The vertical ram of a laser cutter is a welded frame 240 mm wide and 1,580 mm long, with a ball screw down its middle. This part is the upright on one side, with a guide along its back.

Heights are from the ram's lower end, depths from the face that the guide sits on.

- End plates, each 17.5 mm thick, close it top and bottom.
- A guide seat 22.5 mm thick is welded to its back.
- The screw's bearing blocks, 108 mm wide, sit between the two uprights.
- A web 6 mm thick ties the uprights together. It is welded to their inner sides, 107.5 to 113.5 mm deep.
- A cover stands on M6 posts on the front, at 440, 890 and 1,520 mm.
- A switch flag is held on the outer side by two M5 screws, at 1,512 and 1,538 mm, 45 mm deep.
- At full reach a 30 kg wrist hangs 1,250 mm below the last guide block, with 4.5 m/s² fore and aft. Both uprights share this.

40 a year.

With 108 mm taken by the bearing blocks, each upright may be 66 mm wide at most. Stock 100 x 60 x 4 box leaves 6 mm beside the blocks. Its long side runs fore and aft, where the ram has only its own depth to resist bending.

The wrist pushes with 30 kg x 4.5 m/s² = 135 N. The two tubes, of about 153 cm⁴ each, bend over the 1,250 mm and also over the 360 mm between the two blocks on each guide. The end moves 135 x 1,250² x (1,250 + 360) / (3 x 210,000 x 2 x 1,530,000) = 0.18 mm, before seats and guides add their stiffness.

The tube is S235, so that it welds to seat, web and end plates. It is sawn to 1,580 - 2 x 17.5 = 1,545 mm. The five holes are drilled and tapped in a jig: three M6 down the front and two M5 in the outer side near the top. They go through one 4 mm wall only. That is enough thread for a sheet cover and a switch flag.

The model, in build123d:

```python
"""Near ram tube. Heights are given from the floor, with the ram's lower end at 1,160; u is the depth from the guide's face."""

import math
from collections import namedtuple
from functools import cache
from build123d import *

def paired(*values):
    return sorted({sign * v for v in values for sign in (-1, 1)})


def grid(xs, ys):
    return [(x, y) for x in xs for y in ys]


def moved(points, dx, dy):
    return [(x + dx, y + dy) for x, y in points]


P_CLIP_SCREW = 5
WELD_STOCK = 2.5
Section = namedtuple("Section", "w h wall")  # EN 10219 hollow section, corner radius 2 x wall
Chain = namedtuple("Chain", "width height radius fixed_run moving_run link")
Z_RANGE = (-465, 535)
Z_OVERRUN = 5
CLIP_LENGTH = 70
Z_SWITCH_Z = 2190
Z_DOG, Z_DOG_SCREWS = (48, 60, 50, 3), grid((45,), paired(13))  # flag, foot, length, thickness
RAM_BOX, RAM_SEAT, RAM_Z = Section(100, 60, 4), (40, 25 - WELD_STOCK), (1160, 2740)  # two tubes, each with a seat for its guide
RAM_TUBE_U = RAM_SEAT[1] + RAM_BOX.w / 2
RAM_END_T = 20 - WELD_STOCK
RAM_LENGTH = RAM_Z[1] - RAM_Z[0] - 2 * RAM_END_T
RAM_POST_Z = (1600, 2050, 2680)
Z_CHAIN = Chain(100, 50, 200, 305, 340, 70)
Z_LOOP = 2580
MOVING_PLATE_SCREWS = (45, 95)
RAM_CLIP_Z = 1450
UP = (0, 0, 1)
AHEAD = (1, 0, 0)
BEHIND = (-1, 0, 0)
FAR = (0, 1, 0)
UNDER_TOP = (Align.CENTER, Align.CENTER, Align.MAX)


def face_at(origin, normal=UP, x=None):
    """A work plane; its x is the first of +x and +y that lies in it."""
    return Plane(origin, x or (FAR if normal in (AHEAD, BEHIND) else AHEAD), normal)


def level(z):
    return Plane.XY.offset(z)


def drill(plane, points, d, depth):
    with Locations(plane), Locations(*points):
        Cylinder(d / 2, depth, align=UNDER_TOP, mode=Mode.SUBTRACT)


def hollow_section(section, length):
    """Box tube along x, about its own middle."""
    with BuildPart() as tube:
        with BuildSketch(Plane.YZ):
            RectangleRounded(section.w, section.h, 2 * section.wall)
            RectangleRounded(section.w - 2 * section.wall, section.h - 2 * section.wall, section.wall, mode=Mode.SUBTRACT)
        extrude(amount=length / 2, both=True)
    return tube.part


def moving_plate_z():
    return Z_LOOP - Z_CHAIN.moving_run + CLIP_LENGTH / 2 + 10


def z_dogs():
    """The side of the ram that each dog is on, and the height of its middle."""
    return [(side, Z_SWITCH_Z - travel - math.copysign(Z_OVERRUN + Z_DOG[2] / 2, travel)) for side, travel in zip((-1, 1), Z_RANGE)]


def ram_tube(side):
    """Along x about its own middle, which is upright on the ram; y runs to the ram's front and z to its far side."""
    middle, wall = sum(RAM_Z) / 2, RAM_BOX.wall
    flank = lambda m, spots: drill(level(side * (RAM_BOX.h - wall) / 2 + wall / 2), [(z - middle, u - RAM_TUBE_U) for u, z in spots], m, wall)
    with BuildPart() as tube:
        add(hollow_section(RAM_BOX, RAM_LENGTH))
        drill(face_at((-middle, RAM_BOX.w / 2, 0), FAR), grid(RAM_POST_Z, [0]), 6, wall)
        flank(5, moved(Z_DOG_SCREWS, 0, dict(z_dogs())[side]))
        if side > 0:
            flank(6, grid(MOVING_PLATE_SCREWS, [moving_plate_z()]))
            drill(face_at((-middle, RAM_BOX.w / 2, 0), FAR), [(RAM_CLIP_Z, 0)], P_CLIP_SCREW, wall)
    return tube.part


@cache
def make_near_ram_tube():
    return ram_tube(-1)


result = make_near_ram_tube()
```
